A copper fuse clip loses some of its grip as it ages warm, and this part must keep pressing its two jaws together. The clip is a U of 0.8 mm strip, 5.6 mm wide, 12.7 mm over its jaws, with outside bend radii of 2.4 mm. Taking the back of the clip's base as datum, the jaws run straight for at least 6 mm before they turn inwards. A fuse cap pushes each jaw out by 0.1 to 0.2 mm. The housing leaves 0.65 mm behind the base, 6 mm across the strip's width, and 7.1 mm to each side of the clip's middle. The part carries no current by design and goes on by hand or machine before the clip is housed. 600,000 are required each year.

Stainless 301 spring strip keeps its force at temperatures where copper slowly gives way, and it needs no plating. At 0.5 mm thick it fits the 0.65 mm behind the clip.

The shape is a plain U that slips over the clip from behind. Its inside bend radius of 2.4 mm matches the clip's outside, so it seats flat on the base. It is 5 mm wide, inside the jaws' own width. The legs end 6.1 mm from the datum, about where the straight part of the jaw ends, for the most leverage without riding down the slope.

The legs lean in and overlap the jaws by 0.1 mm at their ends. The spring's base isn't held down at its ends, so it bows as the legs spread. If the jaws stood still, a square-cornered U with half a base of a = 6.65 mm would give EIδ/(L³/3 + aL²) = 190,000 x 0.052 x 0.1/(6.35³/3 + 6.65 x 6.35²) = 2.8 N, so about 3 N a leg with the rounded bends. Friction from this clamp also holds the spring on.

The model, in OpenSCAD:

```openscad
// Backing spring. Its legs point down, and z = 0 is the middle of the clip's 0.8 mm base, 0.4 mm below the datum at the base's back.

$fn = 96;

CONTACT_T = 0.8;
CONTACT_R = 1.6;
JAW_ROOT = 5.95;
BACKING_T = 0.5;
BACKING_R = CONTACT_R + CONTACT_T;
BACKING_WIDE = 5;
BACKING_OFF = (CONTACT_T + BACKING_T) / 2;
BACKING = [[JAW_ROOT + BACKING_OFF + 0.05, BACKING_OFF], [JAW_ROOT + BACKING_OFF - 0.1, -5.7]];

function mirrored(points) = [for (p = points) [-p[0], p[1]]];

function both_legs(leg) =
    concat([for (i = [len(leg) - 1 : -1 : 0]) [-leg[i][0], leg[i][1]]], leg);

// One leg's line at a distance off from the middle line, from the top of the bend to the foot.
function leg_line(leg, radius, off) =
    let (
        corner = leg[0],
        foot = leg[1],
        lean = atan2(corner[0] - foot[0], corner[1] - foot[1]),
        turn = 90 + lean,
        centre = corner - radius * [tan(turn / 2), 1],
        steps = ceil($fn / 4)
    )
    concat(
        [for (i = [0 : steps])
            let (a = 90 - turn * i / steps)
            centre + (radius + off) * [cos(a), sin(a)]],
        [foot + off * [cos(lean), -sin(lean)]]
    );

// The edge view of a strip that is bent along its middle line.
module bent(leg, thick, radius) {
    outer = both_legs(leg_line(leg, radius + thick / 2, thick / 2));
    inner = both_legs(leg_line(leg, radius + thick / 2, -thick / 2));
    polygon(concat(outer, mirrored(inner)));
}

rotate([90, 0, 0])
    linear_extrude(height = BACKING_WIDE, center = true)
        bent(BACKING, BACKING_T, BACKING_R);
```
